- A housing at the end of a drone's boom: a lift motor hangs under it, and the motor's controller lies inside.
- Datum: the point where the motor's upright axis meets the boom's axis.
- Motor: 87 mm across, its base 18 mm below the datum, with four M4 threads 7 mm deep on a 36 mm circle, at 45 degrees to the boom. Three 4.5 mm phase leads come up 27 mm from the axis, on the side away from the boom.
- Boom fitting: a 21.95 mm spigot, 14 mm long, with its shoulder 36 mm from the motor's axis. It is bonded in, and has a 3.2 mm hole for an M3 screw in its top, 29 mm from that axis.
- Controller: 52 x 34 x 15 mm, fixed under a separate 1.5 mm lid whose top is 18 mm above the datum. Its middle is 8 mm from the axis, away from the boom.
- Loads: 130 N upward, 4.2 N m about the motor's axis.
- Rain; water mustn't collect.
- 160 a year.

It must be stiff under the motor, conduct the controller's heat and hold a close bore, so it is milled from 6061 aluminium.

The outline is a circle of 80 mm, just inside the motor's, with a flat at 36 mm for the boom fitting's shoulder. The floor is 2.5 mm, so M4 x 8 screws reach 5.5 mm into the motor's 7 mm threads. The side wall is only 1.2 mm, because the floor and a solid block behind the flat carry the load between motor and boom.

That block is at least 27 mm wide and 14 deep, and has the 22 mm bore. One of the lid's three M3 holes runs down into the bore, so its screw also pins the fitting. The other two stand in posts on the far side.

Inside corners have a 6.5 mm radius, for a 12 mm cutter. Of four 12 mm holes in the floor, one passes the phase leads. The middle one drains through the motor's hollow centre.

CAD program (build123d, mm):

```python
"""Pod. The origin is where the motor's and the boom's axes cross; the boom lies toward +x."""

from build123d import *

POD_D, POD_H, POD_WALL, POD_FLOOR, POD_FLAT, POD_LID = 80, 36, 1.2, 2.5, 36, 1.5
POD_SPIGOT_D = 22
POD_SPIGOT_L = 14
POD_SCREWS, POD_LEAD_X, POD_HOLES = [(29, 0), (-17, 30), (-17, -30)], -27, [(0, 0), (0, 27), (0, -27)]
MOTOR_PCD = 36


def rod(start, end, d):
    way = Vector(end) - Vector(start)
    return Solid.make_cylinder(d / 2, way.length, Plane(start, z_dir=way))


def pod_outline():
    with BuildSketch() as outline:
        Circle(POD_D / 2)
        with Locations((POD_FLAT + 10, 0)):
            Rectangle(20, POD_D, mode=Mode.SUBTRACT)
    return outline.sketch


def pod_pocket():
    with BuildSketch() as pocket:
        Circle(POD_D / 2 - POD_WALL)
        with Locations((POD_FLAT - POD_SPIGOT_L + 15, 0)):
            RectangleRounded(30, POD_SPIGOT_D + 5, 4, mode=Mode.SUBTRACT)
        with Locations(*POD_SCREWS[1:]):
            Circle(4.5, mode=Mode.SUBTRACT)
        offset(amount=-6.5)  # in and out again, which leaves corners for a 12 mm cutter
        offset(amount=6.5)
    return pocket.sketch


bottom, top = -POD_H / 2, POD_H / 2 - POD_LID
with BuildPart() as pod:
    with BuildSketch(Plane.XY.offset(bottom)):
        add(pod_outline())
        with PolarLocations(MOTOR_PCD / 2, 4, 45):
            Circle(2.25, mode=Mode.SUBTRACT)
        with Locations(*POD_HOLES, (POD_LEAD_X, 0)):
            Circle(6, mode=Mode.SUBTRACT)
    extrude(amount=top - bottom)
    with BuildSketch(Plane.XY.offset(top)):
        add(pod_pocket())
    extrude(amount=bottom + POD_FLOOR - top, mode=Mode.SUBTRACT)
    add(rod((POD_FLAT - POD_SPIGOT_L - 1, 0, 0), (POD_FLAT, 0, 0), POD_SPIGOT_D), mode=Mode.SUBTRACT)
    with Locations(*((x, y, top) for x, y in POD_SCREWS)):
        Hole(1.5, 10)
        Hole(1.25, 12.5)

result = pod.part
```
